The customer's drag chain plugs into two sockets that travel with the carriage of a linear slide; this piece holds them. Datum: the carriage's side face is y 0, outwards positive; x 0 is the carriage's middle; heights are from the machine bed.

- Carriage: M4 threads at x ±18, z 68. Its underside is at z 50. Below that the fixed base runs past, 1 mm behind the side face.
- Sockets: axes along x at y 20, z 54.5 and 29.5, facing +x. Each has an M16 panel thread, 8 long, with a flat 7 mm below its axis, and a nut 3 thick and 19 across flats. They come with leads moulded on and must go in from behind.
- The motor lead leaves the carriage at x -30, z 54.5, and is 6.5 thick. It and its socket are fed from a drive with a 325 V bus, so the bracket must be bonded to the carriage, which is earthed and has bare M4 threads.
- Threads from x 43 onwards belong to the customer's chain.

Plugs are pushed on by hand. Build rate: 1,000 a year.

An angle does the job: a foot on the carriage and a leg across x for the sockets. It is laser-cut from 5052-H32, which folds well at a 3 mm inside radius, and then anodised. Anodising insulates, so the seats of the two screw heads, round the M4 holes on the foot's outer face, are masked: the screws then bond the bracket to the carriage. The sheet is 3 mm; with the 3 mm nut it leaves 2 mm of the socket's thread to spare.

The foot runs from x -24 to 36. That keeps it off the motor lead at one end and off the chain's threads at the other.

One socket hangs below the carriage, so the leg reaches down to z 16.5. Under z 50 everything closer than 8 mm to the side face is cut away, which keeps the leg well clear of the base. Outwards it ends at y 33, just past the nuts' corners, and its top edge slopes from z 74 to 63.

The socket holes copy the thread with its flat, 0.1 mm larger all round. A socket then cannot turn when its nut or plug is tightened.

The model, in CadQuery:

```python
"""Socket bracket. Its back, which lies on the carriage's side face, is y = 0; the sockets go into its leg from behind, with their leads on."""

import math

import cadquery as cq

CLEAR = {3: 3.4, 4: 4.5, 5: 5.5}  # ISO 273 medium
SEAT_Z = 26
BLOCK_H = 24
CARRIAGE_Z = SEAT_Z + BLOCK_H
SIDE_M4 = [(x, 68) for x in (-43, -18, 18, 43)]
CHANNEL_TOP = 59
MOTOR_BEND_R = 20
GROMMET_D = 9
LEAD_Z = CHANNEL_TOP - GROMMET_D / 2
PLUG_T, PLUG_R, PLUG_X0, PLUG_X1 = 3, 3, -24, 36
PLUG_BOTTOM, PLUG_TOP, PLUG_REACH, PLUG_TIP_TOP, PLUG_TAPER_FROM = 16.5, 74, 33, 63, 8
PLUG_CLEAR, PLUG_CLEAR_R = 8, 2  # under the carriage the leg stands this far out, clear of the base
PLUG_OUT, PLUG_ZS, PLUG_SCREWS = MOTOR_BEND_R, (LEAD_Z, LEAD_Z - 25), SIDE_M4[1:3]
SOCKET_THREAD_D = 16
SOCKET_FLAT = 7
SOCKET_PLAY = 0.1


def socket_hole(y, z, play=0):
    """The panel thread with its flat, which looks down."""
    radius, flat = SOCKET_THREAD_D / 2 + play, SOCKET_FLAT + play
    half = math.sqrt(radius**2 - flat**2)
    return (
        cq.Workplane("YZ")
        .moveTo(y - half, z - flat)
        .threePointArc((y, z + radius), (y + half, z - flat))
        .close()
        .extrude(PLUG_X1)
    )


bend = PLUG_R + PLUG_T
bracket = (
    cq.Workplane("XY", origin=(0, 0, PLUG_BOTTOM))
    .moveTo(PLUG_X0, 0)
    .lineTo(PLUG_X1 - bend, 0)
    .tangentArcPoint((PLUG_X1, bend), relative=False)
    .lineTo(PLUG_X1, PLUG_REACH)
    .lineTo(PLUG_X1 - PLUG_T, PLUG_REACH)
    .lineTo(PLUG_X1 - PLUG_T, bend)
    .tangentArcPoint((PLUG_X1 - bend, PLUG_T), relative=False)
    .lineTo(PLUG_X0, PLUG_T)
    .close()
    .extrude(PLUG_TOP - PLUG_BOTTOM)
)

taper = (
    cq.Workplane("YZ")
    .polyline([(PLUG_TAPER_FROM, PLUG_TOP), (PLUG_REACH, PLUG_TIP_TOP), (PLUG_REACH, PLUG_TOP)])
    .close()
    .extrude(PLUG_X1, both=True)
)
clearance = (
    cq.Workplane("XY")
    .box(2 * PLUG_X1, 2 * PLUG_CLEAR, CARRIAGE_Z, centered=(True, True, False))
    .edges("|X")
    .fillet(PLUG_CLEAR_R)
)
bracket = bracket.cut(taper).cut(clearance)
for z in PLUG_ZS:
    bracket = bracket.cut(socket_hole(PLUG_OUT, z, SOCKET_PLAY))

screws = cq.Workplane("XZ").pushPoints(PLUG_SCREWS).circle(CLEAR[4] / 2).extrude(PLUG_T, both=True)
result = bracket.cut(screws)
```
